- Job: a throw-away vessel with its own attached cap, for heating 10 to 200 µL of liquid. Room under the shut cap is at least 0.3 mL.
- Datum: the closed tip, on the axis. The mouth is 21.0 mm up.
- Heating block: a 17° included conical seat from the tip to 11.0 mm up, where its line reaches 6.0 mm diameter. Well mouths are 5.6 to 6.4 mm across.
- A flat heated plate presses on the shut cap.
- Pipette tips enter along the axis and need 4.5 mm clear.
- Load: 1.4 bar inside at 98 °C.
- Motion: the cap folds 180° onto the mouth, ten times. A thumb opens it and must not touch wet surfaces.
- The wall at the seat may delay heat by about 1 s.
- Autoclaved open at 121 °C; meets ethanol and bleach.
- 20 million a year, at no more than EUR 0.01 each.

A cent each leaves no room for a gasket or assembly, so vessel, hinge and cap are one injection moulding. Polypropylene withstands 121 °C and folds as a living hinge.

The cone wall is 0.27 mm, which heat crosses in about 0.7 s; 0.5 mm would take 2.5 s. The floor is 0.45 mm, where the melt enters.

A plain 5.5 mm plug squeezes into a 5.35 mm ring inside the barrel. The ring is low enough to strip off the core warm, at 3.7% stretch, and leaves the mouth clear for pipettes. The cap plate stops on the rim and is flat outside for the heated plate.

The strap bends at two 0.27 mm webs, 1.0 mm apart, so that it can step over the thickness of rim and cap. They lie midway between mouth and plug, so the two meet.

A guard on the lifting lip stands 0.1 mm higher than the plug, between it and the thumb.

The model, in build123d:

```python
"""Tube, drawn with its cap open. Z runs up its axis from the parting plane under the rim; the closed tip is at z = -20.35."""

from math import radians, tan
from build123d import *

LENGTH = 21.0  # length, shoulder and cone mate with a cycler's well
SHOULDER_D = 6.0
CONE_ANGLE = 17  # included
CONE_LENGTH = 11.0  # the cone bears in the well before the tip lands
SHOULDER_BLEND = 25
TIP_R = 1.3
BARREL_D = 6.35  # under the rim
FROST_LENGTH = 6.2  # frosted writing band under the rim
FROST_PROUD = 0.02  # as deep as it is eroded into the mould; its grain is drawn smooth
FROST_DRAFT = 1.1  # releases a fine grain
FROST_RUN_OUT = 0.05
RIM_D = 7.2
RIM_T = 0.65
RIM_DRAFT = 15
RIM_EDGE_R = 0.25
NECK_R = 0.1
WALL = 0.27  # of the cone
FLOOR = 0.45
FLOOR_R = 1.1
BORE_D = 5.55  # at the ring
BORE_DRAFT = 2  # above the ring
BORE_FOOT_D = 5.2
MOUTH_D = 6.05
LEAD_IN = 0.5
RING_DEPTH = 1.55  # sealing ring, below the rim's top
RING_ENTRY = 0.7  # its long upper flank, which leads the plug in
RING_BACK = 0.35  # its short lower flank
RING_D = 5.35  # 0.15 under the plug
CAP_OFFSET = 12.7
CAP_T = 0.9
CAP_DRAFT = 7
CAP_EDGE_R = 0.2
LIP = 1.75  # beyond the rim
LIP_R = 3.1
PLUG_D = 5.5  # straight: a seat that grips has no draft
PLUG_H = 2.2
FOOT_R = 0.1
NOSE_D = 5.1
NOSE_H = 0.4
PLUG_BORE_D = 4.7
PLUG_BORE_DRAFT = 2
ROOF_T = 0.6
ROOF_R = 0.25
GUARD_GAP = 0.1  # to the rim of the shut tube
GUARD_T = 0.9
GUARD_H = 2.3
GUARD_ARC = 78
GUARD_DRAFT = 4
STRAP_W = 2.5
STRAP_T = 0.5
STRAP_DRAFT = 3
STRAP_TAPER = 1.2
WEB_T = 0.27
WEB_PITCH = 1.0
KNUCKLE_T = 0.38
TIP_Z = RIM_T - LENGTH
SHOULDER_Z = TIP_Z + CONE_LENGTH
HINGE_X = -CAP_OFFSET / 2


def slope(angle):
    return tan(radians(angle))


def cone_r(z):
    return SHOULDER_D / 2 - (SHOULDER_Z - z) * slope(CONE_ANGLE / 2)


def round_corner(sketch, point, radius):
    fillet(sketch.vertices().sort_by_distance(point)[0], radius)


def body_section():
    """Half section of rim, barrel, cone and tip."""
    rim_edge = (RIM_D / 2 - RIM_T * slope(RIM_DRAFT), RIM_T)
    neck = (BARREL_D / 2, 0)
    frost_r = BARREL_D / 2 - FROST_LENGTH * slope(FROST_DRAFT)
    shoulder = (SHOULDER_D / 2, SHOULDER_Z)
    tip = (cone_r(TIP_Z), TIP_Z)
    floor = (cone_r(TIP_Z + FLOOR) - WALL, TIP_Z + FLOOR)
    bore_foot = (BORE_FOOT_D / 2, SHOULDER_Z - ((SHOULDER_D - BORE_FOOT_D) / 2 - WALL) / slope(CONE_ANGLE / 2))
    ring_z = RIM_T - RING_DEPTH
    ring_top, ring_foot = (BORE_D / 2, ring_z + RING_ENTRY), (BORE_D / 2, ring_z - RING_BACK)
    throat = (BORE_D / 2 + (RING_DEPTH - RING_ENTRY - LEAD_IN) * slope(BORE_DRAFT), RIM_T - LEAD_IN)
    with BuildSketch() as section:
        with BuildLine():
            Polyline(ring_top, throat, (MOUTH_D / 2, RIM_T), rim_edge, (RIM_D / 2, 0),
                     neck, (frost_r, -FROST_LENGTH), (frost_r - FROST_PROUD, -FROST_LENGTH - FROST_RUN_OUT),
                     shoulder, tip, (0, TIP_Z), (0, TIP_Z + FLOOR), floor, bore_foot, ring_foot)
            TangentArc((RING_D / 2, ring_z), ring_foot, tangent=(0, -1))
            TangentArc((RING_D / 2, ring_z), ring_top, tangent=(0, 1))
        make_face()
        round_corner(section, rim_edge, RIM_EDGE_R)
        round_corner(section, neck, NECK_R)
        round_corner(section, shoulder, SHOULDER_BLEND)
        round_corner(section, bore_foot, SHOULDER_BLEND)
        round_corner(section, tip, TIP_R)
        round_corner(section, floor, FLOOR_R)
    return section.sketch


def plug_section():
    """Half section of the plug: straight sides up to a rounded nose."""
    foot, shank = (PLUG_D / 2 + FOOT_R, 0), (PLUG_D / 2, FOOT_R)
    shank_top, nose = (PLUG_D / 2, PLUG_H - NOSE_H), (NOSE_D / 2, PLUG_H)
    with BuildSketch() as section:
        with BuildLine():
            Polyline(nose, (0, PLUG_H), (0, 0), foot)
            RadiusArc(foot, shank, FOOT_R)
            Line(shank, shank_top)
            TangentArc(shank_top, nose, tangent=(0, 1))
        make_face()
    return section.sketch


def strap_section():
    """Side view of the strap, even about the fold."""
    end = (CAP_OFFSET - BARREL_D) / 2
    web, root = (WEB_PITCH / 2, WEB_T), (WEB_PITCH / 2 + STRAP_TAPER, STRAP_T)
    with BuildSketch() as section:
        with BuildLine():
            Polyline((0, KNUCKLE_T), (0, 0), (end, 0), (end, STRAP_T), root)
            Spline(root, web, tangents=[(-1, 0), (-1, 0)], tangent_scalars=[2, 0.5])
            Spline(web, (0, KNUCKLE_T), tangents=[(-1, 0), (-1, 0)], tangent_scalars=[0.7, 1.5])
        make_face()
        mirror(about=Plane.YZ)
    return section.sketch


cap_face = Plane(origin=(-CAP_OFFSET, 0, CAP_T))
with BuildPart() as tube:
    # Cap plate with its lifting lip
    with BuildSketch(cap_face.offset(-CAP_T)) as plate:
        Rectangle(RIM_D / 2 + LIP, RIM_D, align=(Align.MAX, Align.CENTER))
        fillet(plate.vertices().group_by(Axis.X)[0], LIP_R)
        Circle(RIM_D / 2)
    extrude(amount=CAP_T)
    draft(tube.faces().filter_by(Axis.Z, reverse=True), Plane.XY, CAP_DRAFT)
    fillet(tube.edges().group_by(Axis.Z)[-1], CAP_EDGE_R)

    # Plug, cored out down to a thin roof
    with BuildSketch(Plane.XZ):
        with Locations((-CAP_OFFSET, CAP_T)):
            add(plug_section())
    revolve(axis=Axis(cap_face.origin, cap_face.z_dir))
    with BuildSketch(cap_face.offset(PLUG_H)):
        Circle(PLUG_BORE_D / 2)
    extrude(amount=ROOF_T - CAP_T - PLUG_H, taper=PLUG_BORE_DRAFT, mode=Mode.SUBTRACT)
    fillet(tube.edges(Select.LAST).group_by(Axis.Z)[0], ROOF_R)

    # Thumb guard, which hangs outside the rim when the cap is shut
    with BuildSketch(cap_face):
        Circle(RIM_D / 2 + GUARD_GAP + GUARD_T)
        Circle(RIM_D / 2 + GUARD_GAP, mode=Mode.SUBTRACT)
        Triangle(A=GUARD_ARC, b=RIM_D, c=RIM_D, align=(Align.CENTER, Align.MAX), rotation=-90, mode=Mode.INTERSECT)
    extrude(amount=GUARD_H, taper=GUARD_DRAFT)

    # Strap
    with BuildPart() as strap:
        with BuildSketch(Plane.XZ):
            with Locations((HINGE_X, 0)):
                add(strap_section())
        extrude(amount=STRAP_W / 2, both=True)
        draft(strap.faces().filter_by(Axis.Y), Plane.XY, STRAP_DRAFT)

    # Body
    with BuildSketch(Plane.XZ):
        add(body_section())
    revolve(axis=Axis.Z)

result = tube.part
```
